A laptop blower needs a side wall that guides air from its impeller to a row of fins and holds its two metal faces together.

Datum: fan axis; cover face z = 0, base plate's inner face z = 7.1.

- Impeller: 63 across, z = 0.7 to 6.4, turning anticlockwise seen from the plate.
- Fins start at x = 41, from y = -48.1 to 33.2.
- A heat pipe crosses the front wall beyond x = 24, underside at z = 4.9.
- Outline shared with both faces: R41.75 about (-1.5, -6.5), sides at y = 35.25 and -48.25, end at x = 40.75; behind the fins, from y = 33.5 to 35.25, it runs on to x = 45.75.
- The cover has five spring catches, 5 wide and 0.3 thick. Their windows end at z = 5.9, or 3.6 for the one under the pipe at x = 35.
- Laptop post at (18, 36.6), top at z = 2.6, for an M2 screw with a 4 mm head that must stay with the part.
- Guide a four-core lead over the rim near 141°.
- Flame-retardant; 300,000 a year.

A scroll with catches, ear and hook in one piece calls for moulding. PBT-GF30 V0 is stiff and flame-retardant, and it is moulded straight onto the base plate, with five headed keys through the plate's holes.

At the parting, z = 5.8, the wall is 2 mm on the straight sides and up to 3.5 on the round side; 1° of draft takes off 0.2 by the cover. The scroll starts at a tongue 1.75 from the impeller and widens anticlockwise to 14.75 at the front. The thick tongue is cored out to keep the walls even.

Beyond x = 24 the front wall stops at z = 4.7, 0.2 under the pipe. Barbs end at z = 5.8, on the parting, and at 3.5 under the pipe, 0.1 short of the catch windows. Two conical pegs centre the cover.

The ear reaches down to the post. Under its 1.5 mm seat a slot, 3.3 wide and 2.5 high, lets the screw draw back with a washer on it.

The model, in FreeCAD:

```python
"""Frame."""

import FreeCAD as App
import Part
from FreeCAD import Vector
from math import acos, atan2, copysign, cos, degrees, radians, sin, tan

HEIGHT, FILM_T = 8, 0.1  # blower, pipe and fins share one top face
PIPE_T = 2.7
PIPE_Z = HEIGHT - PIPE_T
PIPE_END_X = 46.5
NECK_HOLE = 2.2
SPACER_BORE = 3.3
SPACER_H = 2.5
SCROLL_X, SCROLL_Y, SCROLL_R, OUTLET_X = -1.5, -6.5, 41.75, 40.75
BACK_Y, FRONT_Y = SCROLL_Y + SCROLL_R, SCROLL_Y - SCROLL_R
BASE_T, COVER_T, WALL, DRAFT = 0.5, 0.3, 2, 1
BASE_Z, FRAME_Z = HEIGHT - BASE_T, FILM_T + COVER_T
FRAME_H, FRAME_PARTING = BASE_Z - FRAME_Z, 5.8
TONGUE_ANGLE, TONGUE_R = 48, 1
TONGUE_POCKET = [(11.5, 33.4), (22.3, 27), (36, 33.4)]
LIP_L, LIP_GAP = 5, 0.25  # the back wall runs on under the tape that seals the base plate to the heat pipe, and shuts the gap beside the pipe's narrow end
PIPE_RELIEF_X, PIPE_RELIEF_H = 24, PIPE_Z - FRAME_Z - 0.2  # from here on the wall passes under the pipe
NOTCHES, SCALLOP = [(110, 3.2, 1.3), (213, 2.5, 0.7)], (152.5, 5.5, 1.2)  # angle, width or radius, depth
EAR_X, EAR_Y, EAR_W, EAR_R, EAR_TOP = 18, 36.6, 8, 2.3, 7
EAR_T = 1.5  # under the screw's head; the laptop's post rises to the ear's foot
EAR_NECK = EAR_T + SPACER_H
CATCH_W = 5
CATCH_RECESS = 0.6
BARB_W = 2.2
BARB_H = 0.6
BARB_L = 1.5
LOW_BARB = 3.5  # the front catch is short, under the pipe
PEG_D = 1.2
PEG_TIP = 0.5
KEY_HOLE, KEY_D, KEY_H, KEY_INSET = 1.2, 2, 0.45, 1.25
HOOK = [(-0.8, 2), (1.4, 2), (1.4, -3.2), (0.7, -3.2), (0.7, -4.4), (2.9, -4.4), (2.9, 3), (1.5, 4.2), (-0.8, 4.2)]
HOOK_DROP = 2.2  # below the parting
Z_AXIS = Vector(0, 0, 1)
BEAD_H, BEADS = 0.15, [
    (App.Placement(Vector(-21.6, -21, 0), Z_AXIS, 70), 9, 0.8),
    (App.Placement(Vector(-22.4, -38.2, 0), Z_AXIS, -27), 5.4, 3.2),
    (App.Placement(Vector(17.5, -44.6, 0), Z_AXIS, 0), 14, 0.8),
    (App.Placement(Vector(28.5, -40.9, 0), Z_AXIS, 0), 7, 0.8),
]
FIN_Y = BACK_Y - WALL
TINY = 1e-6


def polar(radius, angle):
    return radius * cos(radians(angle)), radius * sin(radians(angle))


def shift(x, y, z):
    return App.Placement(Vector(x, y, z), App.Rotation())


def on_rim(angle):
    """A place on the housing's round side, with x pointing outward."""
    return App.Placement(Vector(SCROLL_X, SCROLL_Y, 0), Z_AXIS, angle) * shift(SCROLL_R, 0, 0)


def on_side(x, way):
    """A place on the housing's back (1) or front (-1) side, with x pointing outward."""
    return App.Placement(Vector(x, SCROLL_Y + way * SCROLL_R, 0), Z_AXIS, 90 * way)


TALL_CATCHES, LOW_CATCH = [on_side(29, 1), on_rim(143), on_rim(186.5), on_rim(231.5)], on_side(35, -1)
CATCHES = [*((place, FRAME_PARTING) for place in TALL_CATCHES), (LOW_CATCH, LOW_BARB)]  # place, height of the barb
KEY_SEATS = [(on_side(5.5, -1), 5, 7), (on_side(38.4, 1), 3, 3.8)]  # sunk keys: place, reach, width; the second lies under the tape
INSET = shift(-KEY_INSET, 0, 0)
SUNK = shift(0, 0, -KEY_H)
KEYS = [place * INSET for place in (on_side(3, 1), on_rim(119), on_rim(197.5), *(seat[0] * SUNK for seat in KEY_SEATS))]
PEGS = [place * INSET for place in (on_rim(168), on_side(15, -1))]
HOOK_AT = on_rim(133)


# An outline is a list of corners, anticlockwise: centre x and y, radius (negative
# if the corner is hollow), and the angles that the outline faces before and after it.


def rounded_polygon(points, radius):
    outline = []
    for i, (x, y) in enumerate(points):
        last_x, last_y = points[i - 1]
        next_x, next_y = points[(i + 1) % len(points)]
        start = degrees(atan2(y - last_y, x - last_x)) - 90
        end = degrees(atan2(next_y - y, next_x - x)) - 90
        turn = (end - start + 180) % 360 - 180
        bend = copysign(radius, turn)
        dx, dy = polar(-bend / cos(radians(turn / 2)), start + turn / 2)
        outline.append((x + dx, y + dy, bend, start, start + turn))
    return outline


def rounded_rect(length, width, radius):
    x, y = length / 2, width / 2
    return rounded_polygon([(-x, -y), (x, -y), (x, y), (-x, y)], radius)


def open_slot(radius, length):
    """A slot with its round end about the origin, open towards x."""
    return [(0, 0, radius, 90, 270), (length, -radius, 0, -90, 0), (length, radius, 0, 0, 90)]


def corner_points(corner, growth, z):
    """Start, middle and end of a corner after the outline has grown."""
    x, y, radius, start, end = corner
    centre = Vector(x, y, z)
    middle = (start + end) / 2
    if radius == 0 and growth * (end - start) < 0:  # stays sharp
        return 3 * [centre + Vector(*polar(growth / cos(radians(end - start) / 2), middle))]
    return [centre + Vector(*polar(radius + growth, angle)) for angle in (start, middle, end)]


def apart(a, b):
    return a.distanceToPoint(b) > TINY


def drafted(outline, z, height, taper=0):
    """A prism that starts at z and narrows by the taper."""
    growth = -abs(height) * tan(radians(taper))
    foot = [corner_points(corner, 0, z) for corner in outline]
    head = [corner_points(corner, growth, z + height) for corner in outline]
    faces = []
    for corners in (foot, head):
        edges = []
        for i, (start, middle, end) in enumerate(corners):
            following = corners[(i + 1) % len(corners)][0]
            if apart(start, end):
                edges.append(Part.Arc(start, middle, end).toShape())
            if apart(end, following):
                edges.append(Part.makeLine(end, following))
        faces.append(Part.Face(Part.Wire(edges)))
    for i, (x, y, _, start, end) in enumerate(outline):
        after = (i + 1) % len(outline)
        if apart(foot[i][0], foot[i][2]) or apart(head[i][0], head[i][2]):
            flank = Part.makeLine(foot[i][0], head[i][0])
            faces.append(flank.revolve(Vector(x, y, 0), Vector(0, 0, copysign(1, end - start)), abs(end - start)))
        if apart(foot[i][2], foot[after][0]):
            side = [foot[i][2], foot[after][0], head[after][0], head[i][2], foot[i][2]]
            faces.append(Part.Face(Part.makePolygon(side)))
    return Part.Solid(Part.Shell(faces))


def placed(shape, place):
    shape = shape.copy()
    shape.Placement = place
    return shape


def housing_plan():
    """The outline that base plate, frame and cover share."""
    return [
        (SCROLL_X, SCROLL_Y, SCROLL_R, 90, 270),
        (OUTLET_X, FRONT_Y, 0, -90, 0),
        (OUTLET_X, FIN_Y + LIP_GAP, 0, 0, -90),
        (OUTLET_X + LIP_L, FIN_Y + LIP_GAP, 0, -90, 0),
        (OUTLET_X + LIP_L, BACK_Y, 0, 0, 90),
    ]


def room_plan():
    """The scroll: it widens anticlockwise from the tongue to the outlet."""
    nose = polar(FIN_Y, TONGUE_ANGLE)
    flank = degrees(atan2(OUTLET_X - 1 - nose[0], nose[1] - FIN_Y))
    flank_reach = FIN_Y * cos(radians(flank - TONGUE_ANGLE))
    nose_angle = flank - degrees(acos((flank_reach + TONGUE_R) / (FIN_Y + TONGUE_R)))
    return [
        (0, SCROLL_Y, SCROLL_R - WALL, 90, 270),
        (PIPE_END_X, FRONT_Y + WALL, 0, -90, 0),
        (PIPE_END_X, FIN_Y, 0, 0, 90),
        (OUTLET_X - 1, FIN_Y, 0, 90, flank),
        (*polar(FIN_Y + TONGUE_R, nose_angle), -TONGUE_R, flank, nose_angle),
        (0, 0, FIN_Y, nose_angle, 90),
    ]


openings = [(room_plan(), shift(0, 0, 0))]
for angle, width, depth in NOTCHES:
    openings.append((rounded_rect(2 * depth, width, 0.5), on_rim(angle)))
angle, radius, depth = SCALLOP
openings.append((open_slot(radius, radius), on_rim(angle) * shift(radius - depth, 0, 0)))
for place in TALL_CATCHES:
    openings.append((rounded_rect(2 * CATCH_RECESS, CATCH_W + 0.6, 0), place))


def wall(height, taper=0):
    """The wall from the parting up or down."""
    housing = drafted(housing_plan(), FRAME_PARTING, height, taper)
    return housing.cut([placed(drafted(plan, FRAME_PARTING, height, -taper), place) for plan, place in openings])


frame = wall(-FRAME_PARTING, DRAFT).fuse(wall(FRAME_H - FRAME_PARTING))

# cores out the tongue
pocket = rounded_polygon(TONGUE_POCKET, 0.6)
frame = frame.cut(drafted(pocket, 0, FRAME_H - 1.2, DRAFT))

frame = frame.cut(
    Part.makeBox(OUTLET_X, 3 * WALL, HEIGHT, Vector(PIPE_RELIEF_X, FRONT_Y - 1.5 * WALL, PIPE_RELIEF_H))
)
low_recess = rounded_rect(2 * (CATCH_RECESS + 0.1), CATCH_W + 0.8, 0)
frame = frame.cut(placed(drafted(low_recess, 0, PIPE_RELIEF_H, DRAFT), LOW_CATCH))

# barbs
barb_points = [(BARB_H, 0), (-0.2, 0), (-0.2, -BARB_L), (0, -BARB_L), (BARB_H, -0.2), (BARB_H, 0)]
barb = Part.Face(Part.makePolygon([Vector(x, -BARB_W / 2, z) for x, z in barb_points])).extrude(Vector(0, BARB_W, 0))
for place, height in CATCHES:
    frame = frame.fuse(placed(barb, place * shift(-CATCH_RECESS, 0, height)))

hook = rounded_polygon(HOOK, 0.3)
frame = frame.fuse(placed(drafted(hook, FRAME_PARTING, FRAME_H - FRAME_PARTING), HOOK_AT))
frame = frame.fuse(placed(drafted(hook, FRAME_PARTING, -HOOK_DROP, DRAFT), HOOK_AT))

peg = Part.makeCone(PEG_TIP / 2, PEG_D / 2, FRAME_Z, Vector(0, 0, -FRAME_Z))
for place in PEGS:
    frame = frame.fuse(placed(peg, place))

# room for the base plate's beads and key seats
for place, length, width in BEADS:
    bead = rounded_rect(length, width, 0.35)
    frame = frame.cut(placed(drafted(bead, FRAME_H, -BEAD_H, 45), place))
for place, reach, across in KEY_SEATS:
    seat = rounded_rect(2 * reach, across, 0.8)
    frame = frame.cut(placed(drafted(seat, FRAME_H, -KEY_H, 45), place))

# keys through the base plate
top = shift(0, 0, FRAME_H)
key = Part.makeCylinder(KEY_HOLE / 2, BASE_T).fuse(Part.makeCylinder(KEY_D / 2, KEY_H, Vector(0, 0, BASE_T)))
for place in KEYS:
    frame = frame.fuse(placed(key, top * place))

# room for the screw's head and for the laptop's post
post_room = Part.makeCone(EAR_R, EAR_R - FRAME_H * tan(radians(DRAFT)), FRAME_H, Vector(EAR_X, EAR_Y, 0))
frame = frame.cut(post_room)

ear_l = 2 * EAR_R + 0.5
ear = rounded_rect(EAR_W, ear_l, 0)[:2] + rounded_rect(EAR_W, ear_l, EAR_R)[2:]
ear_at = shift(EAR_X, EAR_Y + EAR_R - ear_l / 2, 0)
ear_top = EAR_TOP - FRAME_Z
frame = frame.fuse(placed(drafted(ear, FRAME_PARTING, ear_top - FRAME_PARTING), ear_at))
frame = frame.fuse(placed(drafted(ear, FRAME_PARTING, ear_top - EAR_NECK - FRAME_PARTING, DRAFT), ear_at))
spacer_room = drafted(open_slot(SPACER_BORE / 2, 2 * EAR_R), ear_top - EAR_T, -SPACER_H)
frame = frame.cut(placed(spacer_room, App.Placement(Vector(EAR_X, EAR_Y, 0), Z_AXIS, 90)))
frame = frame.cut(Part.makeCylinder(NECK_HOLE / 2, HEIGHT, Vector(EAR_X, EAR_Y, 0)))

result = frame.removeSplitter()
Part.show(result)
```
